This part joins a drone's outer arm to its fold hinge. From the pivot, x runs outward along the arm. The upright M4 pivot stands 22 mm beside the arm's axis, between lugs whose inner faces are 18.6 mm above and below it at the pivot, and open outward by 0.6° each. Opened by 112°, the part lies in a half-round cradle, 36.3 mm across at its outer end, x = 49, and narrowing inward by 0.6° a side. A screwed sleeve then locks both: 6 mm pitch, bore 41.9 mm, groove 45.1 mm. On the pivot's side the part carries three ridges, at x = 13.7, 19.7 and 25.7; with the arm folded, the sleeve's lip stops on its end at x = 62. Locked, the lip stands 3 mm off, as the sleeve's cone wedges on the cradle's nose first. The 30 x 27 mm carbon tube begins at x = 14, with a level 4 mm cross hole at x = 40. A 7 mm cable runs through. The rotor lifts with up to 111 N at x = 375.5. Outdoor use; 18,000 a year.

At the part's outer end the rotor's lift makes 111 x 0.3135 = 35 N m. The tube therefore sits 48 mm deep, which keeps the couple in the socket near 35 / 0.032 = 1.1 kN. It is bonded between narrow lands that guide it, and a 4 mm pin, pressed into a hole reamed to 3.95 mm, stops it turning or pulling out.

Glass-filled nylon gives the stiffness, and moulding forms barrel, knuckle and thread in one piece. The barrel tapers by 0.6° like its cradle, so that 0.1 mm of room stays all along. The bore tapers with it and keeps the wall near 2.5 mm; flats above and below thin it to 2.1 mm.

The knuckle is 11 mm across and fills the fork to within about 0.2 mm at each lug; two upright webs tie it to the barrel. The three ridges cover 140° and are moulded on. They stand on raised feet, as the barrel is thinner than the thread's core.

A 28 mm opening behind the tube lets the cable bend past the pivot. A slide from each end forms the bores, and the pivot hole is reamed to 4.1 mm.

The model, in build123d:

```python
"""Hinge link."""

import math
from build123d import *

ROTOR_R = 703.5
HINGE_R, PIVOT_Y = 328, 22      # fold pivot: along the arm and beside it
REACH = ROTOR_R - HINGE_R
DRAFT = 0.6
THREAD_PLAY, THREAD_FLANK = 0.2, 30     # the mouldings' coarse threads, each given as core diameter, pitch, depth and play
INNER_AF = 38
INNER_CORNER = 5
LAND_W = 2
LUG_Z = (18.5, 26)
LINK_D, LINK_X, LINK_FLAT = 36.4, (-6, 62), [(-7, 16.6), (40, 18.1)]
LINK_PIN_X = 40
LINK_PIN_SEAT = 3.95            # reamed in the link: a press fit for the ISO 2338 m6 pin
KNUCKLE_WEBS = [[(-1, 6), (3, 6), (3, 21), (-1, 21)], [(6.3, 6), (9.3, 6), (9.3, 17.5), (3.8, 24.5), (1.5, 22.6), (6.3, 16.5)]]
NOSE_D, LOCK_PITCH, *_ = LOCK_THREAD = (41.5, 6, 1.6, THREAD_PLAY)
LOCK_START = 13.7
LOCK_TURNS = 3
TUBE_D = 30
TUBE_X = (14, REACH - 39)


def lean(height, angle=DRAFT):
    """How far a drafted wall of this height leans in."""
    return abs(height) * math.tan(math.radians(angle))


def turned(point, angle):
    c, s = math.cos(math.radians(angle)), math.sin(math.radians(angle))
    return (point[0] * c - point[1] * s, point[0] * s + point[1] * c)


def regular(flats, sides):
    return [turned((flats / 2 / math.cos(math.pi / sides), 0), (k + 0.5) * 360 / sides) for k in range(sides)]


def inset(points, by):
    """The outline moved inward, with mitred corners."""
    area = sum(a[0] * b[1] - a[1] * b[0] for a, b in zip(points, [*points[1:], points[0]]))
    moved = []
    for k, p in enumerate(points):
        before, here, after = (Vector(q[0], q[1]) for q in (points[k - 1], p, points[(k + 1) % len(points)]))
        u, v = (here - before).normalized(), (after - here).normalized()
        shift = Vector(-u.Y - v.Y, u.X + v.X) * (math.copysign(1, area) * by / (1 + u.dot(v)))
        moved.append((p[0] + shift.X, p[1] + shift.Y))
    return moved


def outline(points, z=0, on=Plane.XY, corner=0):
    """A sketch through the points at height z over a plane, with rounded corners if wanted."""
    face = Face(Wire.make_polygon([(x, y, z) for x, y in points]))
    return on * (face.fillet_2d(corner, face.vertices()) if corner else face)


def stacked(points, levels, on=Plane.XY, corner=0):
    """A solid through levels (height, inset) of one outline."""
    if corner:
        return Solid.make_loft([outline(inset(points, by), z, on, corner - by).outer_wire() for z, by in levels], ruled=True)
    return faceted([[(*p, z) for p in inset(points, by)] for z, by in levels], on)


def faceted(rings, on=Plane.XY):
    sides = [[a[k - 1], a[k], b[k], b[k - 1]] for a, b in zip(rings, rings[1:]) for k in range(len(a))]
    return on * Solid(Shell([Face(Wire.make_polygon(f)) for f in (rings[0], *sides, rings[-1])])).fix()


def drafted(points, z0, z1, widest=0, angle=DRAFT, on=Plane.XY, corner=0):
    """An extrusion from z0 to z1 whose walls lean in from the height at which it is widest."""
    return stacked(points, [(z, lean(z - widest, angle)) for z in sorted({z0, min(max(widest, z0), z1), z1})], on, corner)


def spun(profile, on=Plane.XY):
    """A profile (radius, height) revolved about the normal of a plane."""
    return on * Solid.revolve(Face(Wire.make_polygon([(r, 0, h) for r, h in profile])), 360, Axis.Z)


def pin(d, z0, z1, at=(0, 0), widest=None, angle=DRAFT, on=Plane.XY):
    """A round boss or core pin; with widest, it is drafted from that height."""
    levels = [z0, z1] if widest is None else sorted({z0, min(max(widest, z0), z1), z1})
    radii = [(d / 2 - (0 if widest is None else lean(z - widest, angle)), z) for z in levels]
    return on * (Pos(*at) * spun([(0, z0), *radii, (0, z1)]))


def half_width(thread, height, play=0):
    """Half the width of a thread's ridge at a height over its core."""
    _, pitch, depth, _ = thread
    return pitch / 4 + play - (height - depth / 2) * lean(1, THREAD_FLANK)


def ridge(thread, start, first, last, play=0, foot=0.3):
    """A right-hand trapezoidal ridge between two angles, its middle at the height start where the angle is 0; with play, the groove that it runs in."""
    core, pitch, depth, _ = thread
    flank = [(core / 2 + h, half_width(thread, max(h, 0.3 * h - 0.21), play)) for h in sorted({-foot, -min(foot, 0.3), depth + play})]
    section = outline([*flank, *((r, -w) for r, w in reversed(flank))], on=Plane.XZ)
    count = math.ceil((last - first) / 180)
    arc = (last - first) / count
    length = Solid.sweep(section, Wire([Edge.make_helix(pitch, pitch * arc / 360, core / 2)]), is_frenet=True)
    return [Pos(0, 0, start + pitch * a / 360) * Rot(0, 0, a) * length for a in (first + k * arc for k in range(count))]


def octagon(flats, z, on=Plane.XY):
    """The inner arm's section, grown or shrunk to this width over the flats."""
    return outline(regular(flats, 8), z, on, INNER_CORNER + (flats - INNER_AF) / 2)


def eight_sided(levels, on=Plane.XY):
    return Solid.make_loft([octagon(flats, z, on).outer_wire() for z, flats in levels], ruled=True)


def tube_seat(across, floor, mouth, on=Plane.XY, sides=0):
    """The core of a socket for a round or eight-sided tube: drafted, with a lead-in, and with narrow straight lands that guide the tube."""
    lead = math.copysign(0.5, mouth - floor)
    levels = [(z, across + 2 * (0.1 + lean(z - floor) + more)) for z, more in ((floor, 0), (mouth - lead, 0), (mouth, 0.4))]
    r = across / 2
    if sides:
        core = drafted(regular(levels[0][1], sides), *sorted((floor, mouth)), floor, -DRAFT)
        core = core.fillet(INNER_CORNER, core.edges().sort_by(SortBy.LENGTH)[-sides:]) + eight_sided([(mouth - 2 * lead, levels[1][1] - 0.7), levels[2]])
    else:
        core = spun([(0, floor), *((d / 2, z) for z, d in levels), (0, mouth)])
    land = stacked([(r, floor - lead), (r + 3, floor - lead), (r + 3, mouth + lead), (r, mouth - 7 * lead)], [(-LAND_W / 2, 0), (LAND_W / 2, 0)], Plane.XZ)
    return on * core.cut(*around([land], sides or 6, 0 if sides else 30))


def cut(*solids):
    add(list(solids), mode=Mode.SUBTRACT)


def around(solids, count=6, start=0):
    return [Rot(0, 0, start + k * 360 / count) * s for k in range(count) for s in solids]


ALONG_X = Plane.YZ                                              # sketch x is y, sketch y is z
ALONG_Y = Plane((0, 0, 0), x_dir=(-1, 0, 0), z_dir=(0, 1, 0))   # sketch x is -x, sketch y is z
FLIP = Rot(180, 0, 0)


def lock_thread(middle, arc, foot=0.3):
    """The share of the sleeve's thread that one side of the joint carries; 0 is the pivot's side."""
    return [ALONG_X * part for k in range(LOCK_TURNS) for part in ridge(LOCK_THREAD, LOCK_START + k * LOCK_PITCH, middle - arc / 2, middle + arc / 2, foot=foot)]


def link_bores():
    return [spun([(0, LINK_X[0]), (15, LINK_X[0]), (14.3, LINK_X[0] + 1.5), (14, TUBE_X[0]), (0, TUBE_X[0])], ALONG_X), tube_seat(TUBE_D + 0.1, TUBE_X[0], LINK_X[1], ALONG_X)]


moulded = False

r, half = LINK_D / 2, LUG_Z[0] - 0.1
with BuildPart() as link:
    add(spun([(0, LINK_X[0]), (r - 1.7, LINK_X[0]), (r - lean(LINK_X[1]), 0), (r, LINK_X[1] - 0.6), (r - 0.6, LINK_X[1]), (0, LINK_X[1])], ALONG_X))
    cut(*(turn * stacked([*LINK_FLAT, (LINK_FLAT[0][0], r + 1)], [(-r, 0), (r, 0)], Plane.XZ) for turn in (Rot(), FLIP)))
    add([pin(11, -half, half, (0, PIVOT_Y), 0), *(drafted(web, -half + 0.6, half - 0.6) for web in KNUCKLE_WEBS)])
    add(lock_thread(0, 140, (NOSE_D - LINK_D) / 2 + 1))
    cut(*link_bores(), pin(3.2, -20, 20, (0, PIVOT_Y), 0, -DRAFT) if moulded else pin(4.1, -20, 20, (0, PIVOT_Y)))
    if not moulded:
        cut(pin(LINK_PIN_SEAT, -20, 20, (-LINK_PIN_X, 0), on=ALONG_Y))

result = link.part
```
